Pilots fly this quadcopter nose first into the ground, and the front edge of its bottom plate needs a replaceable guard. Datum: craft centre, y to the rear, z from the plate's underside, in mm.

- The plate is 2.5 thick. Its front edge runs through (±4, −85.5), (±9.5, −89), (±13.5, −89) and (±16, −86), then straight back at x ±16.
- Two M3 button screws come from below at (±12.25, −85), through guard and plate into posts. Their heads are 5.7 across and 1.65 high.
- The ground is 6.5 below the plate when the craft stands on its feet.
- Upright camera plates have tabs in the plate from y −78 rearward; leave that area free.
- 1,500 a year, outdoors.

The guard must take knocks and spring back, so it is TPU. At this number a simple two-part mould is worth its cost, and the shape draws straight up and down, with 1.5° of draft on its outer sides.

It is a shallow tray. A lip about 2.3 mm thick follows the plate's front edge and sides and stands as high as the plate, so a blow meets rubber before laminate. A skid 2.5 mm thick lies underneath and leaves 4 mm to the ground. The piece ends at y −80, ahead of the camera plates' tabs.

The two post screws hold it, so it needs no fasteners of its own. Each has a 3.2 mm hole and a 6 mm recess that leaves 1 mm of TPU under the head. The recess is 1.5 mm deep, so the head stands 0.15 mm out. I accept that in exchange for the full 1 mm under the head.

The part in CadQuery (millimetres):

```python
"""Nose bumper. z = 0 is the bottom plate's underside."""

import math

import cadquery as cq

SIDES = (-1, 1)
BOTTOM_T = 2.5
NOSE_POST = (12.25, -85)
M3_HOLE = 3.2
DRAFT = 1.5
NOSE_EDGE = [(4, -85.5), (9.5, -89), (13.5, -89), (16, -86)]
BOTTOM_NOSE = [(16, -60, 20), (19, -33, 4)]
SKID_T = 2.5
SEAT_D, SEAT_T = 6, 1  # the recess for a screw head, and the thickness left under the head
NOSE_BUMPER = [(3.3, -87.8), (8.9, -91.3), (14.6, -91.3), (18.3, -86.9), (18.3, -80), (7, -80), (5, -82)]


def across_x(half):
    """The corners of one half, and back along their mirror image in x."""
    return [*half, *[(-c[0], *c[1:]) for c in reversed(half) if c[0]]]


def pair(x, y):
    return [(side * x, y) for side in SIDES]


def screw_seats(points):
    """The room for screws in a skid that hangs under z = 0."""
    holes = cq.Workplane("XY").pushPoints(points).circle(M3_HOLE / 2).extrude(-SKID_T)
    heads = (
        cq.Workplane("XY")
        .workplane(offset=-SEAT_T)
        .pushPoints(points)
        .circle(SEAT_D / 2)
        .extrude(SEAT_T - SKID_T)
    )
    return holes.union(heads)


def skid(corners):
    """The drafted skid under z = 0, with sharp corners all the way down."""
    top = cq.Wire.makePolygon([cq.Vector(x, y, 0) for x, y in corners], close=True)
    inset = SKID_T * math.tan(math.radians(DRAFT))
    bottom = top.offset2D(-inset, "intersection")[0].moved(cq.Location(cq.Vector(0, 0, -SKID_T)))
    return cq.Workplane(obj=cq.Solid.makeLoft([top, bottom]))


plan = across_x(NOSE_BUMPER)
nose = across_x([*NOSE_EDGE, BOTTOM_NOSE[0][:2]])

result = (
    cq.Workplane("XY")
    .polyline(plan)
    .close()
    .extrude(BOTTOM_T, taper=DRAFT)
    .cut(cq.Workplane("XY").polyline(nose).close().extrude(BOTTOM_T))
    .union(skid(plan))
    .cut(screw_seats(pair(*NOSE_POST)))
)
```
